- Job: ties a robot's plastic front shell to its frame, at two heights, with one design for both.
- Frame: two upright profiles with flat front faces in one plane, M6 threads at x = ±50 from the middle.
- Shell: small brackets inside it carry M4 nuts in front of the bar, at x = ±130.7 at the lower height and ±122.4 at the upper.
- Screws into those nuts are driven from behind.
- Room: the shell's inside is at x = ±141.4 at the upper height; joint strips leave 32 mm of height, centred on the bar.
- Load: someone pushes the shell with 40 N, all taken by one bracket.
- The shell's position varies by some tenths of a millimetre.
- Dry, indoors. 400 a year.

One bar must serve two nut spacings, so each end has a slot instead of a hole. The nuts differ by 8.3 mm. The slot lets a screw travel 9.3 mm, which leaves 0.5 mm at each end for the shell's variation.

A flat strip is enough, laser-cut from S235 and zinc plated. The thickness follows from the push: 40 N acts 80.7 mm outside the frame screw, which is 3,230 Nmm. At the 6.6 mm hole a 24 mm wide, 3 mm thick bar has 26 mm³ of section modulus, so the stress is 124 MPa against 235. At 2 mm it would be 278 MPa and the bar would stay bent.

The 24 mm width leaves 4 mm above and below in the gap between the joint strips. The length is 276 mm: 4.5 mm of metal remains beyond each slot, and the ends stay 3.4 mm off the shell at the upper height. Corners are rounded to 4 mm.

CAD program (build123d, mm):

```python
"""Cross bar."""

from build123d import *

CLEAR = {3: 3.4, 4: 4.5, 5: 5.5, 6: 6.6, 8: 9}
MAST_X = 50
BAR_L, BAR_WIDE, BAR_T = 274, 24, 3
TABS = ((600, 149.7, 2.6), (905, 141.4, 2.2))  # height, inside of the shell, its slope
TAB_FIX = 19


def level(z):
    return Plane.XY.offset(z)


def bore(plane, places, d, depth, mode=Mode.SUBTRACT):
    """Flat-bottomed holes that go depth into the plane."""
    with BuildSketch(plane) as holes:
        with Locations(*places):
            Circle(d / 2)
    extrude(holes.sketch, amount=-depth, mode=mode)


def both(*places):
    """Places with their mirror images across the first coordinate."""
    return [(side * p[0], *p[1:]) for p in places for side in (1, -1)]


near, far = sorted(x - TAB_FIX for z, x, slope in TABS)
with BuildPart() as bar:
    with BuildSketch():
        RectangleRounded(BAR_L + 2, BAR_WIDE, 4)
        with Locations(*both(((near + far) / 2, 0))):
            SlotCenterToCenter(far - near + 1, CLEAR[4], mode=Mode.SUBTRACT)
    extrude(amount=BAR_T)
    bore(level(BAR_T), both((MAST_X, 0)), CLEAR[6], BAR_T)

result = bar.part
```
